A canister hangs by its eye from a hook that swings away to let it drop. The eye must not follow the hook. A fixed plate behind the hook prevents that on one side; please design the matching plate in front.

Datum: the hook's shaft, x sideways, z up.
- The eye (6 mm wire, 20 mm bore) hangs with its centre at (0, -43). Its ring stands square to your plate and passes through it, reaching up to z = -27.
- The hook swings towards +x, behind your plate.
- A spacer on the -x side takes two M4 screws, at (-15.8, -10.9) and (-17.6, -24.7). Your plate is held there only.

A dry hook drags the eye sideways with about 200 N, shared by both plates. The crew pushes the eye in from below, partly by feel. The eye must not twist. Soot and powder; 240 a year.

The job is a precise slot in a stiff plate, so I laser-cut it from 9.53 mm 7075.

The slot is 7 mm wide, 0.5 mm clear on each side of the wire. It keys the eye against twist and strips it straight off the hook. Below z = -43 the slot flares to 19 mm at z = -50, so the crew can find it by feel.

Above the slot the plate is a ring of 13.5 mm inner and 23 mm outer radius, centred at z = -20. Its opening gives the top of the eye room to rise. A lobe of the plate remains in front of the shaft.

The horns beside the slot are 9 mm wide. The plate's 100 N passes from the far horn round the ring to the screws: 100 N × 39 mm / 143 mm³ = 27 MPa. The screw holes are drilled after the laser, which can't cut so small a hole true through 9.53 mm. They are 4.1 mm, close on the M4, so that this slot lines up with the one behind.

The model, in CadQuery:

```python
"""Release cheek, drawn flat: the brief's z is y here, and the plate's back face lies on z = 0."""

import math
import cadquery as cq

PLATE_3_8 = 9.53


def polar(radius, angle):
    return (radius * math.cos(math.radians(angle)), radius * math.sin(math.radians(angle)))


FORK_T = PLATE_3_8
RING_Z, RING_RADII = -20, (13.5, 23)
EYE_SLOT = 7
MOUTH_W = 19
MOUTH_Z = (-43, -50)
JAW_BOLTS = [(x, RING_Z + z) for x, z in (polar(sum(RING_RADII) / 2, a) for a in (150, 195))]
HOOK_HUB = 10
JAW_HOLE_D = 4.1  # close on their screws, so that both slots lie in line

# where the horns leave the ring, the slot enters its hole, and the hub crosses the hole
horn_x = MOUTH_W / 2 + 3
horn_z = RING_Z - math.sqrt(RING_RADII[1] ** 2 - horn_x**2)
slot_x = EYE_SLOT / 2
slot_z = RING_Z - math.sqrt(RING_RADII[0] ** 2 - slot_x**2)
hub_z = (RING_Z**2 + HOOK_HUB**2 - RING_RADII[0] ** 2) / (2 * RING_Z)
hub_x = math.sqrt(HOOK_HUB**2 - hub_z**2)

cheek = (
    cq.Workplane("XY")
    # The outside of a cheek, with a horn on each side of its mouth.
    .moveTo(-horn_x, horn_z)
    .threePointArc((0, RING_Z + RING_RADII[1]), (horn_x, horn_z))
    .lineTo(horn_x, MOUTH_Z[1])
    # The ring's hole, and under it the eye's slot with its flared mouth.
    .lineTo(MOUTH_W / 2, MOUTH_Z[1])
    .lineTo(slot_x, MOUTH_Z[0])
    .lineTo(slot_x, slot_z)
    .threePointArc((RING_RADII[0], RING_Z), (hub_x, hub_z))
    .threePointArc((0, -HOOK_HUB), (-hub_x, hub_z))
    .threePointArc((-RING_RADII[0], RING_Z), (-slot_x, slot_z))
    .lineTo(-slot_x, MOUTH_Z[0])
    .lineTo(-MOUTH_W / 2, MOUTH_Z[1])
    .lineTo(-horn_x, MOUTH_Z[1])
    .close()
    .extrude(FORK_T)
    .edges("|Z")
    .fillet(1)
)

cheek = (
    cheek.faces(">Z")
    .workplane(origin=(0, 0, 0))
    .pushPoints(JAW_BOLTS)
    .hole(JAW_HOLE_D)
)

result = cheek
```
